- Carries a window's adjustable locking cam and also joins the drive's band to its rod.
- Datum: the cover plate's outer face. The plate is 2 mm thick, with a slot 44 x 5.8 mm, corners 1.5 mm. The pin slides 19 mm each way in it, must not turn, and stops at its ends.
- Inward: a guide channel, its floor 2 to 3 mm deep with a round-ended slot 46 x 6.2 mm, its curled lips down to 5.2 mm. Then band 3.15 to 3.60 mm deep, 5.6 mm spacer to 5.3 mm, rod to 8.3 mm. Holes are 4.1 mm, the last countersunk 90 degrees by 1 mm.
- Outward: the cam has a 4.2 mm bore from 0.95 mm up to a washer seat at 7.6 mm, and its top is at 9 mm. A conical spring washer, 3.2 mm bore and 0.6 mm thick, presses it down with 750 N.
- Loads: 200 N sideways on the cam, at worst 6.3 mm up; 200 N along the rod, at worst 1,000 N.
- The cam must turn with a spanner, at 0.7 to 1.2 N m.
- 500,000 a year.

Each length of this pin answers one neighbour. In the slot sits an oblong collar, 6 x 5.5 mm, which cannot turn and reaches down to clamp the band on its spacer.

Above it a foot, 9.5 mm across the slot, overlaps each edge by 1.85 mm. It stands 0.1 mm off the plate and takes the tipping from the gasket's force. It also gives the cam its seat at 0.95 mm.

The 4 mm journal sees up to 200 x 5.35 = 1,070 N mm at the foot, or 170 MPa. It ends 0.2 mm under the washer's seat, so the washer always presses on the cam and never on the pin. The 3 mm tenon is spun down on the washer until the cam turns at the right torque, which keeps length tolerances out of the preload.

The tail is upset flush in the rod. The pin is cold headed from 23MnB4 wire: ends extruded, collar and foot upset, foot trimmed, then zinc plated.

The model, in CadQuery:

```python
"""Cam pin."""

import cadquery as cq

RUN = 0.15  # running play, a side
SLIDE_PLAY = 0.1  # between rod and curls, and under the cam pin's foot: these bear before the band does when the cam is tipped
RIVET_PLAY = 0.1  # of a hole over its rivet before that is set
EDGE_R = 0.3  # on the rims of rivet heads
PLATE_T = 2
CHANNEL_T = 1
FOLD_R = 0.6  # inside the curls
CHANNEL_H = 2 * (CHANNEL_T + FOLD_R)
CHANNEL_FLOOR = PLATE_T + CHANNEL_T
BAND_TOP = CHANNEL_FLOOR + RUN
PIN_D = 4
COLLAR = (6, 5.5, 1.5)  # length, width and corner: it runs in the slot, and so cannot turn
FOOT_D = 9.5  # across the slot, whose edges it overlaps by 1.85 however the cam is set
FOOT_T = 0.85
FOOT_LIFT = SLIDE_PLAY  # over the faceplate
TENON_D = 3  # for the spring washer
TENON_HEAD_D = 4.5
PIN_HOLE = PIN_D + RIVET_PLAY
WASHER_T = 0.6
WASHER_CONE = 0.25  # unloaded
WASHER_SQUEEZE = 0.15  # the pin's tenon is spun down until the cam turns at 0.7 to 1.2 N m
SHOULDER_CLEAR = 0.2  # of the pin's shoulder under the cam's seat, so that the washer never lands on it
ROD_T = 3
ROD_SINK = 1
ROD_TOP = PLATE_T + CHANNEL_H + SLIDE_PLAY
ROD_BOTTOM = ROD_TOP + ROD_T
CAM_H = 9
CAM_SINK = 1.4
CAM_SEAT = CAM_H - CAM_SINK
WASHER_Z = CAM_SEAT + WASHER_CONE - WASHER_SQUEEZE
SHOULDER = CAM_SEAT - SHOULDER_CLEAR


def pin_tail():
    """As set: swollen to fill the holes of band, spacer and rod, and flush in the rod's countersink."""
    return (
        cq.Workplane("XZ")
        .polyline([
            (0, -ROD_BOTTOM),
            (PIN_HOLE / 2 + ROD_SINK, -ROD_BOTTOM),
            (PIN_HOLE / 2, -ROD_BOTTOM + ROD_SINK),
            (PIN_HOLE / 2, -BAND_TOP),
            (0, -BAND_TOP),
        ])
        .close()
        .revolve(360, (0, 0, 0), (0, 1, 0))
    )


def pin_body():
    """The collar clamps the band on its spacer, the foot carries the cam, and the journal ends just under the washer."""
    length, width, corner = COLLAR
    collar = (
        cq.Workplane("XY")
        .workplane(offset=-BAND_TOP)
        .rect(length, width)
        .extrude(BAND_TOP + FOOT_LIFT)
        .edges("|Z")
        .fillet(corner)
    )
    foot_plane = cq.Workplane("XY").workplane(offset=FOOT_LIFT)
    foot = (
        foot_plane.circle(FOOT_D / 2)
        .extrude(FOOT_T)
        .intersect(foot_plane.rect(length, 2 * FOOT_D).extrude(FOOT_T))
    )
    journal = cq.Workplane("XY").circle(PIN_D / 2).extrude(SHOULDER)
    return collar.union(foot).union(journal)


tenon = cq.Workplane("XY").circle(TENON_D / 2).extrude(CAM_H)
head = (  # upset on the washer
    cq.Workplane("XY")
    .workplane(offset=CAM_H)
    .circle(TENON_HEAD_D / 2)
    .extrude(-(CAM_H - WASHER_Z - WASHER_T))
)

result = (
    pin_body()
    .union(tenon)
    .union(head)
    .faces(">Z")
    .edges()
    .fillet(EDGE_R)
    .union(pin_tail())
)
```
